Please design a light housing for a three-jaw air gripper, 3,000 a year. Heights start at its rear face, angles at one mounting hole.

- Adapter: 42 mm spigot, 1.5 mm high; M5 screws from the front or M6 from behind, every 120° on a 53 mm circle; 4 mm pin there at 180°.
- Cap: 42 mm, 3.75 to 9 mm, on a DIN 472 ring.
- Piston: 40 mm, 9 to 23.4 mm.
- Stem: 12 mm, with a 16 × 2 mm rod seal.
- Wedge head: 24.5 mm, three 13 mm lobes, sweeps 31.5 to 41.5 mm.
- Jaws at 60, 180 and 300°, outside the lobes: foot 16 × 6 mm, underside at 33 mm, neck 8 mm.
- Cover: 31.6 × 2 mm, flush at 44 mm, three M3 screws on 22.5 mm.
- Side: two M5 fittings, round 4 mm switches.

Air: 0.7 MPa. Finger load: 182 N, 41 mm above the foot's middle.

The housing has to be light, hold pressure and guide steel jaws, so I use aluminium 6061-T6, hard anodised. It is sawn from an extruded bar whose die forms four switch grooves, 4.4 mm wide behind a 3.3 mm neck. Milling those undercuts in every body would be slow.

Turning from both ends gives the 62 mm outside, the 40 mm bore and the stepped seats. The nose is 62.5 mm, with a run-out groove where the two chuckings meet. A 7.6 mm wall between cylinder and wedge chamber holds the rod seal and guides the stem on both sides of it. 

The T-slots leave 0.07 mm of play above the foot before coating, under lips 4.9 mm thick. A shallow relief along the floor holds grease. Three ways, 13.08 mm wide, guide the wedge's lobes. The mounting holes are 5.1 mm, which passes M5 and suits an M6 tap from behind. Pockets 9.5 mm deep sink the screw heads.

The part in CadQuery (millimetres):

```python
"""Body."""

import math
import cadquery as cq

JAW_ANGLES = (60, 180, 300)
MOUNT_ANGLES = (0, 120, 240)
EDGE = 0.3  # broken edges and lead-ins
PITCH = {3: 0.5, 4: 0.7, 5: 0.8, 6: 1.0}  # ISO 261 coarse threads
DRILL_POINT = 140
HARD_COAT = 0.025
BODY_D, BODY_L = 62, 44
NOSE_D = 62.5  # the guide end is turned in the second chucking
STEP_Z, RUNOUT_W, RUNOUT_D = 30, 0.8, 61.4  # the run-out at the step between the two diameters
FACE_D, BEVEL_L = 56.4, 2
PROFILE_D = 64  # the extruded bar
SENSOR_ANGLES = (100, 140, 220, 260)
SENSOR_R, SENSOR_D, SENSOR_NECK, SENSOR_LIP_R = 26.4, 4.4, 3.3, 0.8  # C-slot for round 4 mm cylinder switches
FLARE_R, FLARE_ANGLE = 29.5, 35  # the mouth of the groove opens out
MOUNT_PCD, MOUNT_D = 53, 5.1  # passes M5 socket screws from the front
POCKET_W, POCKET_DEPTH, POCKET_FILLET = 9.5, 9.5, 0.5
POCKET_FLARE_R = 30.2  # from here out, the lips of the pocket are chamfered
REAR_THREAD, REAR_THREAD_L = 6, 12  # M6, for mounting from behind
DOWEL_D, DOWEL_DEPTH, DOWEL_ANGLE = 4 + HARD_COAT, 4, 180  # 4 H9 once anodised, for an ISO 2338 pin
DOWEL_PILOT_D, DOWEL_PILOT_DEPTH = 3.8, 4.7
PORTS = {"open": (20, 8.5), "shut": (-20, 25)}  # angle and height
PORT_THREAD, PORT_THREAD_L = 5, 6  # ISO 16030 air port M5 x 0.8, for a fitting with a 4 mm stud
SPOT_D, SPOT_DEPTH, PORT_MOUTH = 9.5, 1, 6
AIRWAY_D = 1.5  # from each port toward the axis
FEED_D, FEED_R, FEED_DEPTH = 3, 17, 2.6  # the front airway lies in the dividing wall, and is met from the cylinder's floor
BORE_D, BORE_END = 40, 23.4
MOUTH_D, MOUTH_END, BORE_LEAD = 41, 9.3, 1.1  # the piston seal passes the rear airway free, then meets its lead-in
RECESS_D, RECESS_DEPTH = 42, 2  # the locating recess, H9 once anodised
SEAT_D, SEAT_END = RECESS_D + HARD_COAT, 7.5  # it runs on as the seat of the cap
SHOULDER_L = 0.5  # the seat ends in a slope, which stops the cap by its chamfer and through which the rear airway opens
SEAT_LEAD_R, SEAT_LEAD = 0.4, 0.7  # lead-ins for the cap O-ring, at the mouth and behind the ring's groove
CLIP_GROOVE_D, CLIP_GROOVE_W = 44.5, 1.85  # DIN 472 for a 42 bore
ROD_D = 12
GLAND_D, GLAND_Z, GLAND_W = 16, 24.6, 2.15  # groove of the rod seal; the stem's guide is 0.9 long behind it and 3.95 ahead
CHAMBER_D, CHAMBER_Z = 17, 31  # room of the wedge's hub
WAY_END, WAY_FILLET = 14, 3.2  # a way for each lobe of the wedge, between the cover screws
COVER_SEAT_D, COVER_SEAT_EDGE = 32, 0.2
FIT_ROOM = 0.02  # for the coat and the scatter of grinding
JAW_W = 8 - FIT_ROOM
JAW_Z, JAW_H = 33, 14
FOOT_W, FOOT_H = 16, 6
ROOT_FILLET = 0.5  # between flank and foot; the roof of the slot is chamfered to clear it
GUIDE_PLAY = 0.07  # before the coats, which take 0.03 of it
NECK_W = JAW_W + GUIDE_PLAY
SLOT_W, SLOT_H = FOOT_W + 0.4, FOOT_H + GUIDE_PLAY
SLOT_END_R, SLOT_END_AT = 7.5, 14.5  # the T-slot's round inner end
RELIEF = 1  # the neck runs on below the foot as a grease channel
LOBE_W = 13
WAY_W = LOBE_W + 0.08  # before the coat
COVER_T = 2  # leaves a land under the countersinks
COVER_Z = BODY_L - COVER_T
SCREW_PCD = 22.5
SCREW_THREAD = 3
SCREW_THREAD_L = 5


def drill_depth(d, thread_l):
    """Depth of the full core diameter of a blind tapped hole."""
    return thread_l + 2 * PITCH[d]


def point_length(d):
    return d / 2 / math.tan(math.radians(DRILL_POINT / 2))


def turned(*points):
    """A solid of revolution about z, from the (radius, z) points of its half section."""
    return cq.Workplane("XZ").polyline(points).close().revolve(360, (0, 0, 0), (0, 1, 0))


def turn(tool, angle):
    """The tool, turned about the axis of the body."""
    return tool.rotate((0, 0, 0), (0, 0, 1), angle)


def tapped_hole(d, thread_l, mouth):
    """A blind tapped hole from z = 0 downward: countersink, thread, core and drill point."""
    core, depth = d - PITCH[d], drill_depth(d, thread_l)
    return turned((0, 0), (0, -depth - point_length(core)), (core / 2, -depth), (core / 2, -thread_l), (d / 2, -thread_l),
                  (d / 2, (d - mouth) / 2), (mouth / 2, 0))


def mouth_half(r):
    """Half the width of a sensor groove's flared mouth, r from the axis."""
    return SENSOR_NECK / 2 + (r - FLARE_R) * math.tan(math.radians(FLARE_ANGLE))


def sensor_groove():
    """The sensor groove that lies along +x."""
    mouth = [(SENSOR_R, SENSOR_NECK / 2), (FLARE_R, SENSOR_NECK / 2), (PROFILE_D / 2, mouth_half(PROFILE_D / 2))]
    opening = cq.Workplane().polyline([(x, -y) for x, y in mouth] + mouth[::-1]).close().extrude(BODY_L)
    return (
        cq.Workplane()
        .center(SENSOR_R, 0)
        .circle(SENSOR_D / 2)
        .extrude(BODY_L)
        .union(opening)
        .edges("|Z")
        .filter(lambda e: e.Center().x < FLARE_R + EDGE)
        .fillet(SENSOR_LIP_R)
    )


def mounting_pocket():
    """The room for a mounting screw's head, open to the side; z = 0 is its floor."""
    half, flare = POCKET_W / 2, POCKET_FLARE_R - MOUNT_PCD / 2
    return (
        cq.Workplane()
        .moveTo(0, -half)
        .lineTo(flare, -half)
        .lineTo(flare + half, -POCKET_W)
        .lineTo(flare + half, POCKET_W)
        .lineTo(flare, half)
        .lineTo(0, half)
        .threePointArc((-half, 0), (0, -half))
        .close()
        .extrude(POCKET_DEPTH)
        .edges("|Z")
        .filter(lambda e: abs(e.Center().x - flare) < 0.01)
        .fillet(POCKET_FILLET)
        .faces("<Z")
        .edges()
        .fillet(POCKET_FILLET)
    )


def lobe_way():
    """The way in which the wedge's lobe along +x slides, with a lead-in at its mouth."""
    return (
        cq.Workplane(origin=(0, 0, CHAMBER_Z))
        .box(WAY_END, WAY_W, COVER_Z - EDGE - CHAMBER_Z, centered=(False, True, False))
        .edges("|Z and >X")
        .fillet(WAY_FILLET)
        .faces(">Z")
        .wires()
        .toPending()
        .extrude(EDGE, taper=-45)
    )


def guide_slot():
    """The T-slot of the jaw that lies along +x."""
    start, roof = SLOT_END_AT - SLOT_END_R, JAW_Z + SLOT_H
    wide = (
        cq.Workplane(origin=(start, 0, JAW_Z))
        .box(BODY_D / 2, SLOT_W, SLOT_H, centered=(False, True, False))
        .edges("|Z and <X")
        .fillet(SLOT_END_R)
    )
    neck = cq.Workplane(origin=(0, 0, JAW_Z - RELIEF)).box(BODY_D, NECK_W, JAW_H, centered=(False, True, False))
    root = (
        cq.Workplane("YZ", origin=(start, 0, 0))
        .polyline([(-NECK_W / 2 - ROOT_FILLET, roof), (NECK_W / 2 + ROOT_FILLET, roof),
                   (NECK_W / 2, roof + ROOT_FILLET), (-NECK_W / 2, roof + ROOT_FILLET)])
        .close()
        .extrude(BODY_D / 2)
    )
    return wide.union(neck).union(root)


groove, pocket, slot, room = sensor_groove(), mounting_pocket(), guide_slot(), lobe_way()
screw_hole = tapped_hole(SCREW_THREAD, SCREW_THREAD_L, SCREW_THREAD + 0.2).translate((SCREW_PCD / 2, 0, COVER_Z))
port = tapped_hole(PORT_THREAD, PORT_THREAD_L, PORT_MOUTH)
outer, seat, bore, rod = BODY_D / 2, SEAT_D / 2, BORE_D / 2, ROD_D / 2
groove_end, floor = RECESS_DEPTH + CLIP_GROOVE_W, BODY_L - POCKET_DEPTH

# the turned outline, outside from the rear to the front, then inside back again
body = turned(
    (seat + SEAT_LEAD_R, 0), (outer - EDGE, 0), (outer, EDGE), (outer, STEP_Z), (RUNOUT_D / 2, STEP_Z),
    (RUNOUT_D / 2, STEP_Z + RUNOUT_W), (NOSE_D / 2, STEP_Z + RUNOUT_W), (NOSE_D / 2, BODY_L - BEVEL_L),
    (FACE_D / 2, BODY_L), (COVER_SEAT_D / 2 + COVER_SEAT_EDGE, BODY_L), (COVER_SEAT_D / 2, BODY_L - COVER_SEAT_EDGE),
    (COVER_SEAT_D / 2, COVER_Z), (CHAMBER_D / 2, COVER_Z), (CHAMBER_D / 2, CHAMBER_Z), (rod + EDGE, CHAMBER_Z), (rod, CHAMBER_Z - EDGE),
    (rod, GLAND_Z + GLAND_W), (GLAND_D / 2, GLAND_Z + GLAND_W), (GLAND_D / 2, GLAND_Z), (rod, GLAND_Z),
    (rod, BORE_END + EDGE), (rod + EDGE, BORE_END), (bore, BORE_END), (bore, MOUTH_END + BORE_LEAD),
    (MOUTH_D / 2, MOUTH_END), (MOUTH_D / 2, SEAT_END + SHOULDER_L), (seat, SEAT_END), (seat, groove_end + SEAT_LEAD),
    (seat + SEAT_LEAD_R, groove_end), (CLIP_GROOVE_D / 2, groove_end), (CLIP_GROOVE_D / 2, RECESS_DEPTH),
    (seat, RECESS_DEPTH), (seat, SEAT_LEAD),
)

for angle in SENSOR_ANGLES:
    body = body.cut(turn(groove, angle))

for angle in JAW_ANGLES:
    body = body.cut(turn(slot, angle)).cut(turn(room, angle))

mount_hole = turned(
    (0, 0), (REAR_THREAD / 2 + EDGE, 0), (REAR_THREAD / 2, EDGE), (REAR_THREAD / 2, REAR_THREAD_L), (MOUNT_D / 2, REAR_THREAD_L),
    (MOUNT_D / 2, floor - EDGE), (MOUNT_D / 2 + EDGE, floor), (0, floor),
).translate((MOUNT_PCD / 2, 0, 0))
pocket = pocket.translate((MOUNT_PCD / 2, 0, floor))
for angle in MOUNT_ANGLES:
    body = body.cut(turn(mount_hole, angle)).cut(turn(pocket, angle)).cut(turn(screw_hole, angle))

dowel_hole = turned(
    (0, 0), (DOWEL_D / 2 + EDGE, 0), (DOWEL_D / 2, EDGE), (DOWEL_D / 2, DOWEL_DEPTH), (DOWEL_PILOT_D / 2, DOWEL_DEPTH),
    (DOWEL_PILOT_D / 2, DOWEL_PILOT_DEPTH), (0, DOWEL_PILOT_DEPTH + point_length(DOWEL_PILOT_D)),
).translate((MOUNT_PCD / 2, 0, 0))
body = body.cut(turn(dowel_hole, DOWEL_ANGLE))

spot = cq.Workplane().circle(SPOT_D / 2).extrude(2 * SPOT_DEPTH)
airway = cq.Workplane().circle(AIRWAY_D / 2).extrude(-(outer - SPOT_DEPTH - FEED_R))
port = port.union(spot).union(airway).rotate((0, 0, 0), (0, 1, 0), 90)
for angle, z in PORTS.values():
    body = body.cut(turn(port.translate((outer - SPOT_DEPTH, 0, z)), angle))

feed = turned(
    (0, 0), (FEED_D / 2, 0), (FEED_D / 2, FEED_DEPTH), (0, FEED_DEPTH + point_length(FEED_D)),
).translate((FEED_R, 0, BORE_END))
body = body.cut(turn(feed, PORTS["shut"][0]))

result = body
```
